We aim small laser distance sensors at pallets from several places on a frame, and every place needs a different angle. One holder should serve four of them on each line, 48 a year.

The frame is 40 x 40 mm profile with a 10 mm slot for M8 nuts along the middle of each face. The sensor weighs 30 g and measures 30 x 16 x 44 mm. It has one M5 thread in the centre of a 30 x 44 mm face. Two holders sit on top of level rails and two on the sides of posts. At three places the sensor hangs wholly or partly beyond the profile's edge; at the fourth it stands over the rail and looks across it. The M5 thread is always 40 mm out from the face that the holder is screwed to.

The fitter must be able to turn the sensor about an axis square to that face and tilt the beam, then lock both. An 8 mm high M8 screw head must stay reachable. Dry hall, occasional knocks.

Two screws can give both adjustments, so the bracket needs no slots. It turns on its M8 screw, and the sensor tilts on its M5 screw.

I cut it from 2.5 mm S235 with both holes in the same laser program, bend it once and zinc it. With a 30 g sensor the thickness is there for knocks, not for load.

The foot is 34 mm long and 30 mm wide, with its 9 mm hole 20 mm from the heel. On a 40 mm profile that brings the upright leg level with the profile's edge, so the sensor hangs outside it and can see past. Where the bracket is turned along the profile, the sensor stands over it and looks across its top. The leg is 62 mm high, with a 5.5 mm hole at 40 mm. It covers the sensor's back up to its top. The sensor's lower edge is then 18 mm above the profile, and the M8 head ends at 10.5 mm. The bend's inside radius equals the sheet's thickness.

CAD program (OpenSCAD, mm):

```openscad
// Sensor bracket.

$fn = 96;

CLEARANCE_5 = 5.5;
CLEARANCE_8 = 9;
STRUT = 40;
HALF = STRUT / 2;
EYE = [30, 16, 44];
EYE_WIDE = 30;
EYE_FOOT = 34;
leg = 62;
thick = 2.5;
eps = 0.01;

// The bend's inner radius is radius, its outer one radius + thick.
module outline(foot, leg, thick, radius) {
    bend = radius + thick;
    translate([bend, 0]) square([foot - bend, thick]);
    translate([0, bend]) square([thick, leg - bend]);
    intersection() {
        square(bend);
        translate([bend, bend]) difference() {
            circle(bend);
            circle(radius);
        }
    }
}

// Holes are [from the heel, across, diameter].
module bent_bores(thick, foot_holes, leg_holes) {
    for (hole = foot_holes)
        translate([hole[0], hole[1], -eps])
            cylinder(d = hole[2], h = thick + 2 * eps);
    for (hole = leg_holes)
        translate([-eps, hole[1], hole[0]])
            rotate([0, 90, 0])
                cylinder(d = hole[2], h = thick + 2 * eps);
}

// Sheet bent once: the foot lies on z = 0 along +X, the leg rises at x = 0.
module bent_angle(foot, leg, wide, thick, radius, foot_holes, leg_holes) {
    difference() {
        rotate([90, 0, 0])
            linear_extrude(height = wide, center = true)
                outline(foot, leg, thick, radius);
        bent_bores(thick, foot_holes, leg_holes);
    }
}

bent_angle(EYE_FOOT, leg, EYE_WIDE, thick, thick,
           [[HALF, 0, CLEARANCE_8]],
           [[leg - EYE[2] / 2, 0, CLEARANCE_5]]);
```
